Two jobs in one part: stand one corner of a toy quadcopter on the ground, and keep fingers and obstacles off the gears at the side. Datum: floor under the rotor axis, x outward from the craft, z up, mm.

The rotor housing above ends in a flat face at z 29.5. It takes 1.7 mm screws from below at (−12.8, ±12), each with a locating ring 3 across and 0.5 high round it. Under that face turn a gear 25.7 across on the rotor axis, teeth from z 25.4 to 28.4, and a pinion 4.7 across at x −14.4, from z 24.8 to 29.

The worst landing pushes up with 8.75 N, anywhere on the ground contact. Floors, carpets and short grass, dry. The yearly number is 200,000.

A closed band follows the two gears in a teardrop, 1.5 thick and from z 24 to 29.5. It clears the large gear by about 1.5 mm and stays open below, which saves mass and lets dirt fall out. Two ears on the band take the screws, with recesses that fit the housing's locating rings.

From the band three struts go down to a U-shaped sole, 31 across, which won't dig into carpet as three points would. The two side struts are 4.5 × 1.7 and lean 14 mm outward. If one of them took the whole 8.75 N, that lean would bend it to about 30 MPa. Damp PA6 bears that, and normally the load is shared. The outer strut is 5.2 wide and flares into band and sole, so its ends have no sharp corner to crack from.

Nylon also flexes in a bad landing where a stiffer plastic would snap. Two slides in the mould clear the spaces between band and side struts.

The model, in CadQuery:

```python
"""Foot."""

from math import asin, cos, degrees, radians, sin, tan
import cadquery as cq

DRAFT = 0.6  # on moulded walls, bosses and bores
SMALL_CLEAR = 1.9
MODULE = 0.4
PINION_TEETH = 9
GEAR_TEETH = 63
CENTRES = MODULE * (PINION_TEETH + GEAR_TEETH) / 2
DECK_Z = 29.5
GUARD_R = 15.8
GUARD_TIP_R = 6
GUARD_WALL = 1.5
EARS = [(-12.8, side * 12) for side in (-1, 1)]
EAR_D = 5.4
EAR_PILOT = (3, 0.5)
BAND_Z, EAR_FLOOR_Z, EAR_BORE = 24, 27.6, 3.6
STRUT_X, STRUT_W, STRUT_RAKE, OUTER_STRUT_W, STRUT_BLEND, HEEL_R = 0, 4.5, 14, 5.2, 2.5, 4
SOLE_X, SOLE_R, SOLE_WALL, SOLE_H, SOLE_LEG = 13, 15.4, 1.7, 3.5, 2


def lean(height, angle=DRAFT):
    """How far a wall at that angle leans over that height."""
    return abs(height) * tan(radians(angle))


def polar(r, angle, centre=(0, 0)):
    return centre[0] + r * cos(radians(angle)), centre[1] + r * sin(radians(angle))


def post(d, z0, z1, draft=DRAFT):
    """At each ear, a boss or a cored hole, d across at z0, that narrows toward z1."""
    base, direction = cq.Vector(0, 0, z0), cq.Vector(0, 0, z1 - z0)
    if not draft:
        solid = cq.Solid.makeCylinder(d / 2, abs(z1 - z0), base, direction)
    else:
        solid = cq.Solid.makeCone(d / 2, d / 2 - lean(z1 - z0, draft), abs(z1 - z0), base, direction)
    return cq.Workplane("XY").pushPoints(EARS).eachpoint(lambda loc: solid.moved(loc), True)


def teardrop(inset, z):
    """The outline round gear and pinion."""
    big, small = GUARD_R - inset, GUARD_TIP_R - inset
    angle = 90 + degrees(asin((big - small) / CENTRES))
    tip = (-CENTRES, 0)
    return (
        cq.Workplane("XY", origin=(0, 0, z))
        .moveTo(*polar(big, -angle))
        .threePointArc((big, 0), polar(big, angle))
        .lineTo(*polar(small, angle, tip))
        .threePointArc((-CENTRES - small, 0), polar(small, -angle, tip))
        .close()
    )


def foot_cone(share):
    """The raked cone from the band to the sole, that share of the way out through their walls."""
    rings = [
        cq.Workplane(cq.Plane((x, 0, z), (-1, 0, 0), (0, 0, 1))).circle(r - (1 - share) * wall).val()
        for x, z, r, wall in ((0, BAND_Z, GUARD_R, GUARD_WALL), (SOLE_X, SOLE_H, SOLE_R, SOLE_WALL))
    ]
    return cq.Solid.makeLoft(rings, True)


band_h, inner = DECK_Z - BAND_Z, SOLE_R - SOLE_WALL

# Guard band round the gears, with two ears
foot = (
    teardrop(-lean(band_h), BAND_Z)
    .extrude(band_h, taper=DRAFT)
    .union(post(EAR_D + 2 * lean(band_h), BAND_Z, DECK_Z))
    .cut(teardrop(GUARD_WALL, BAND_Z).extrude(band_h, taper=-DRAFT))
    .cut(post(EAR_BORE, BAND_Z, EAR_FLOOR_Z))
    .cut(post(SMALL_CLEAR, EAR_FLOOR_Z, DECK_Z, 0))
    .cut(post(EAR_PILOT[0] + 0.1, DECK_Z, DECK_Z - EAR_PILOT[1] - 0.1, 0))
)

# Two side struts and an outer one, raked outward
points = [(STRUT_X, inner), (STRUT_X, SOLE_R), (STRUT_X - STRUT_W, SOLE_R - 0.1), (STRUT_X - STRUT_W, inner + 0.1)]
top = cq.Wire.makePolygon([cq.Vector(x, y, BAND_Z) for x, y in points], close=True)
side_struts = (
    cq.Workplane(obj=cq.Solid.extrudeLinear(top, [], cq.Vector(STRUT_RAKE, 0, -BAND_Z)))
    .edges("<Z")
    .edges("<X")
    .fillet(HEEL_R)
    .mirror("XZ", union=True)
)

strut_mid = (SOLE_X, 0, (BAND_Z + SOLE_H) / 2)
strut_sides = (
    cq.Workplane("YZ", origin=strut_mid)
    .rarray(OUTER_STRUT_W + 4 * STRUT_BLEND, 1, 2, 1)
    .rect(4 * STRUT_BLEND, BAND_Z - SOLE_H - 0.6)
    .extrude(SOLE_R)
    .edges("|X")
    .fillet(STRUT_BLEND + 0.5)
)
strut = (
    cq.Workplane("YZ", origin=strut_mid)
    .rect(OUTER_STRUT_W + 2 * STRUT_BLEND, BAND_Z - SOLE_H)
    .extrude(SOLE_R)
    .cut(strut_sides)
    .intersect(foot_cone(0.98))
    .cut(foot_cone(0.02))
)

# U-shaped sole
sole = (
    cq.Workplane(cq.Plane((SOLE_X, 0, SOLE_H), (1, 0, 0), (0, 0, -1)))
    .moveTo(-SOLE_LEG, -SOLE_R)
    .lineTo(0, -SOLE_R)
    .threePointArc((SOLE_R, 0), (0, SOLE_R))
    .lineTo(-SOLE_LEG, SOLE_R)
    .lineTo(-SOLE_LEG, inner)
    .lineTo(0, inner)
    .threePointArc((inner, 0), (0, -inner))
    .lineTo(-SOLE_LEG, -inner)
    .close()
    .extrude(SOLE_H, taper=2)
)

result = foot.union(side_struts).union(strut).union(sole)
```
